- Backbone of a camera head that runs along a boom at 0.5 m/s, outdoors.
- Datum: middle of the head's length, at the boom's mid-height; y along the boom, z up.
- Behind: four track rollers on M6 studs, at (±50, 41) and (±50.75, -41). The lower two are eccentric and are turned to take out play.
- Behind, in the middle: a belt clip 80 x 60 with M3 threads at (±30, ±25). The belt's two ends are laid into it from the front, then clamped by a pad 80 x 35 that needs the same way in. Belt pull 180 N, 540 at peak.
- In front: a camera box with M4 screws at (±68, -47) and (±68, 56). Its back is flat.
- Carries 2 kg besides the cameras.
- Rubber buffers stop it at both ends, at z 28.
- 12 a year.

Everything on the head meets at this plate, and the box in front wants a flat face. So it is flat 6061 plate, 8 mm thick, cut by laser and drilled in a jig.

- Size 176 x 122: it holds the roller and box screws with metal round them, and its ends meet the buffers.
- Roller and clip screws are countersunk. An M6 head sinks 3.4 mm, so 4.6 mm stays under it and nothing stands proud below the box.
- The window is 116 x 36. The pad fits its height with 0.5 mm a side, and 18 mm stays free at each end to lead the belt in.
- Between the window and the clip's countersinks 3.6 mm remains.
- The box's M4 threads run through the full 8 mm, two diameters.

The plate is tumbled and painted.

The model, in build123d:

```python
"""Head plate. x = 0 is the boom's back face, 51 mm behind the plate; the plate's front looks toward -x."""

import math
from build123d import *

ECCENTRIC = 0.75
HEAD_HALF = 88
HEAD_BACK = -51
HEAD_PLATE_T = 8
ROLLER_Y = 50
ROLLER_Z = 41
BOX_SCREWS = [(y, z) for y in (-68, 68) for z in (-47, 56)]
PAD_HALF = 17.5
WINDOW_HALF = 58
CLIP_MOUNTS = [(y, z) for y in (-30, 30) for z in (-25, 25)]
CLEAR = {3: 3.4, 4: 4.5, 5: 5.5, 6: 6.6, 8: 9}
SUNK_HEAD = 2.24
X = Vector(1, 0, 0)
CUT, HANGING = Mode.SUBTRACT, (Align.CENTER, Align.CENTER, Align.MAX)


def facing(normal, points):
    """Places on a face: z points out of it."""
    return [Plane(origin=p, z_dir=normal).location for p in points]


def rectangle(x0, x1, y0, y1, r=0):
    return [(x0, y0, r), (x1, y0, r), (x1, y1, r), (x0, y1, r)]


def outline(plane, corners):
    """A sketch through corners (u, v) or (u, v, radius)."""
    with BuildSketch(plane) as sketch:
        Polygon(*[c[:2] for c in corners], align=None)
        for c in corners:
            if len(c) > 2 and c[2]:
                fillet(sketch.vertices().sort_by_distance((c[0], c[1], 0))[0], c[2])
    return sketch.sketch


def slab(plane, corners, thick, mode=Mode.ADD):
    extrude(outline(plane, corners), thick, dir=plane.z_dir, mode=mode)


def along(x=0):
    """The plane of y and z at x; it extrudes toward +x."""
    return Plane.YZ.offset(x)


def drilled(places, d, depth):
    with Locations(*places):
        Cylinder(d / 2, depth, align=HANGING, mode=CUT)


def countersunk(places, m, depth):
    """For ISO 10642 heads."""
    drilled(places, CLEAR[m], depth)
    with Locations(*places):
        Cone(CLEAR[m] / 2, SUNK_HEAD * m / 2, (SUNK_HEAD * m - CLEAR[m]) / 2, align=HANGING, mode=CUT)


HEAD_FACE = HEAD_BACK - HEAD_PLATE_T
ROLLERS = [(y, z) for y in (-ROLLER_Y, ROLLER_Y) for z in (-ROLLER_Z, ROLLER_Z)]
ROLLER_SCREWS = facing(-X, [(HEAD_FACE, y + math.copysign(ECCENTRIC, y) * (z < 0), z) for y, z in ROLLERS])

with BuildPart() as plate:
    slab(along(HEAD_FACE), rectangle(-HEAD_HALF, HEAD_HALF, -57, 65, 6), HEAD_PLATE_T)
    countersunk(ROLLER_SCREWS, 6, HEAD_PLATE_T)
    slab(along(HEAD_FACE), rectangle(-WINDOW_HALF, WINDOW_HALF, -PAD_HALF - 0.5, PAD_HALF + 0.5, 3), HEAD_PLATE_T, CUT)  # the belt's ends are laid in the clip through this
    countersunk(facing(-X, [(HEAD_FACE, y, z) for y, z in CLIP_MOUNTS]), 3, HEAD_PLATE_T)
    drilled(facing(-X, [(HEAD_FACE, y, z) for y, z in BOX_SCREWS]), 4, HEAD_PLATE_T)

result = plate.part
```
